On a tracked carrier, a bolt-like axle fixes each road wheel to its arm. Something must fill the gap between arm and wheel bearing so that the axle can be tightened hard.

- The gap from the arm's face to the bearing's inner ring is 9 mm.
- The axle's shank is 15 mm across. It ends 3 mm short of the arm, where its thread relief begins.
- The bearing is a 6202. Its inner ring is 21.4 mm across at the face, and nothing may rub on the seal outside it.
- The wheel carries up to 2.3 kN, acting 28 mm from the arm's face.
- Damp and mud reach the part. Quantity: 800 a year.

The collar is a plain tube that carries the axle's clamping force from the inner ring to the arm. It is 9 mm long to fill the gap.

Its outside matters most, because a wider foot resists tilting better. I take 21 mm, just inside the 21.4 mm ring, so it bears on the ring and stays off the seal. The wheel's moment at the arm is 2.3 kN x 28 mm = 64 N m. The joint stays closed if the axle pulls with 64,000 x 8 x 21 / (21² + 15.25²) = 16 kN. That pull alone puts about 100 MPa on the collar. The wheel's full moment adds as much again at the upper edge, so the peak is about 200 MPa; cold-drawn free-cutting steel yields above 300 MPa and bears it.

The 15.25 mm bore slides over the shank and leaves the thread relief inside the collar, so full thread begins in the arm.

Free-cutting steel bar suits a short turned part in pure compression. One end has 0.3 mm chamfers, and zinc plating protects it.

The part in CadQuery (millimetres):

```python
"""Wheel collar."""

import cadquery as cq

HULL_W = 470
SKIN = HULL_W / 2
TRACK_Y = 296
WHEEL_W = 38
B6202 = (15, 35, 11)
BEARING_SPAN = WHEEL_W
STACK_IN = TRACK_Y - BEARING_SPAN / 2
WHEEL_SLEEVE_D = 21
SLEEVE_PLAY = 0.25
DOUBLER_T = 12
MOUNT_Y = SKIN + DOUBLER_T
ARM_T = 19
BUSH_FLANGE_T = 2
ARM_Y = MOUNT_Y + BUSH_FLANGE_T
bore = B6202[0] + SLEEVE_PLAY
outside = WHEEL_SLEEVE_D
length = STACK_IN - ARM_Y - ARM_T

result = (
    cq.Workplane("XY")
    .circle(outside / 2)
    .circle(bore / 2)
    .extrude(length)
    .faces(">Z")
    .edges()
    .chamfer(0.3)
)
```
